A drone's motor must point 8° toward the wing and 8° outward from the nacelle that carries it, and this piece sets that angle. The datum is the nacelle's axis and a stop face across it. The motor's base, 28 mm across, is centred on the axis 8.5 mm ahead of the stop, with four M3 threads on a 16 × 19 mm cross, its shaft's clip in the middle and a lead outlet at 7.6, 7.6 mm from its centre, where a 4.5 mm silicone bush guards the leads. The nacelle's bore is 31.16 mm. Behind the stop, two 2.2 mm screws cross 6 mm back, 10 mm above and below the axis, between pairs of bosses. The gap between the upper pair is 2 mm wide at its screw and centred on the axis, the one nearer the wing as wide and 2 mm inboard; both narrow rearward by 1.5° a side. The rotor pulls 10 N and twists with 0.2 N·m, and the motor runs warm. It must come out forward. 3,000 a year are wanted.

Both leans together make atan(√2 × tan 8°) = 11.2°, so the piece is a short cup with a slanted face. Warmth and a compound angle favour metal, and 3,000 a year pays for a die: aluminium A380, with the motor's face milled and the holes drilled afterwards.

The cup has 1.3 mm walls and a 2.2 mm face. Its 31 mm flange centres it in the bore with 0.08 mm of play all round, and draws forward freely.

Two lugs reach 9.5 mm back, past the screws. The rotor's torque puts 0.2 N·m / 20 mm = 10 N on each; at the stop face that is 10 × 6 / 6.2 mm³ = 10 MPa in a 2.2 × 7.6 mm section. One lug is offset by 2 mm to suit its bosses, so the mount cannot go in turned round. Both lugs are 1.9 mm thick at their screws, 0.1 mm less than their tapered gaps. Without that play, one cast 0.05 mm too thick stops the mount 0.05 / (2 × tan 1.5°) = 1 mm short, where its holes miss the screws, unless the bosses are forced apart. The screws draw the bosses shut on the lugs.

The face has 3.2 mm holes for the motor, an 8 mm one behind its shaft's clip and a 4.5 mm one for its leads and their bush.

The part in CadQuery (millimetres):

```python
"""Motor mount A. The origin is where the nacelle's axis meets the stop face, and z points forward; +x points midway between outboard and the wing, so the lugs stand at 45 degrees to x and y."""

import math
import cadquery as cq

MOTOR_Z = 154
MOTOR_Y = 32.5
CANT = 8
PYLON_SCREWS = [(47, 164, 2.8, 9), (47, 144, 4.8, 7), (243, 161, 2.5, 5.5), (72, 17, 3, 5.5)]  # the nacelle's screws; only y (aft) and z (away from the wing) of the first are used here
MOUNT_D, MOUNT_FLANGE_D, MOUNT_REAR_Y, MOUNT_FLANGE_T, MOUNT_WALL, MOUNT_FACE_T, GATE_FLAT = 30.2, 31, 41, 2.4, 1.3, 2.2, 0.4
LUG_T, LUG_REACH, LUG_RADII, LUG_HOLE, LUG_DRAFT = 1.9, 9.5, (6.5, 14.2), 2.4, 1.5  # the mount's lugs, which the two nacelle screws clamp; at the screws they are 0.1 thinner than their gaps
LUG_INBOARD = (0, 2)  # the lug nearer the wing is offset, so a mount goes in one way round and only into a nacelle of its own hand
MOTOR_HOLES = [(8, 0), (0, 9.5), (-8, 0), (0, -9.5)]  # the 16 x 19 mm M3 motor cross
LEAD_AT, LEAD_D, CLIP_D = (7.6, 7.6), 4.5, 8  # place and diameter of the hole for the motor's leads, and diameter of the one behind its shaft's clip


def tan(degrees):
    return math.tan(math.radians(degrees))


def peg(length, d, angle):
    """A round boss up from the origin; it narrows by its draft angle as it goes."""
    return cq.Workplane(obj=cq.Solid.makeCone(d / 2, d / 2 - length * tan(angle), length))


def motor_tilt():
    """The motor's lean from the nacelle's axis, both cants together."""
    return math.degrees(math.atan(math.sqrt(2) * tan(CANT)))


MOUNT_FACE = cq.Plane(cq.Location((0, 0, MOUNT_REAR_Y - MOTOR_Y), (0, 1, 0), motor_tilt()))
LUG_SCREW = (PYLON_SCREWS[0][1] - MOTOR_Z, MOUNT_REAR_Y - PYLON_SCREWS[0][0])  # from the mount's axis, and its z


def ahead_of_face(depth=0.0):
    """All that lies forward of a plane at this depth behind the motor's face."""
    return cq.Workplane(MOUNT_FACE).workplane(offset=-depth).rect(60, 60).extrude(30 + depth)


def lug_thickness(z):
    return LUG_T + 2 * (z - LUG_SCREW[1]) * tan(LUG_DRAFT)


def mount_lug(way, offset):
    """A drafted lug with its screw hole, turned to its place."""
    inner, outer = LUG_RADII
    top = cq.Plane(origin=(-offset, way * ((inner + outer) / 2 - 0.2 * offset), 10), xDir=(1, 0, 0), normal=(0, 0, -1))
    hole = (
        cq.Workplane("YZ", origin=(-offset, way * LUG_SCREW[0], LUG_SCREW[1]))
        .circle(LUG_HOLE / 2)
        .extrude(LUG_T, both=True)
    )
    return (
        cq.Workplane(top)
        .rect(lug_thickness(10), outer - inner + 0.4)
        .extrude(10 + LUG_REACH, taper=LUG_DRAFT)
        .cut(hole)
        .rotate((0, 0, 0), (0, 0, 1), 45)
        .cut(ahead_of_face(MOUNT_FACE_T / 2))
    )


def mount_casting():
    """A flanged cup along z whose face leans toward +x, with two lugs that reach back between the nacelle's bosses."""
    hollow = (
        peg(14, MOUNT_D - 2 * MOUNT_WALL, 3)
        .cut(ahead_of_face(MOUNT_FACE_T))
        .faces(">Z")
        .edges()
        .fillet(0.6)
    )
    cup = (
        peg(14, MOUNT_D, 1.5)
        .cut(ahead_of_face())
        .union(peg(MOUNT_FLANGE_T, MOUNT_FLANGE_D, 1))
        .cut(hollow)
    )
    for way, offset in zip((1, -1), LUG_INBOARD):
        cup = cup.union(mount_lug(way, offset))
    # a flat for the gate's stub
    flat = (
        cq.Workplane("XY", origin=(GATE_FLAT - MOUNT_FLANGE_D / 2, 0, 0))
        .box(10, 18, MOUNT_FLANGE_T, centered=(False, True, False))
        .translate((-10, 0, 0))
    )
    return cup.cut(flat)


mount = mount_casting()
for points, d in ((MOTOR_HOLES, 3.2), ([(0, 0)], CLIP_D), ([LEAD_AT], LEAD_D)):
    mount = mount.cut(
        cq.Workplane(MOUNT_FACE)
        .workplane(offset=1)
        .pushPoints(points)
        .circle(d / 2)
        .extrude(-(MOUNT_FACE_T + 1.2))
    )

result = mount
```
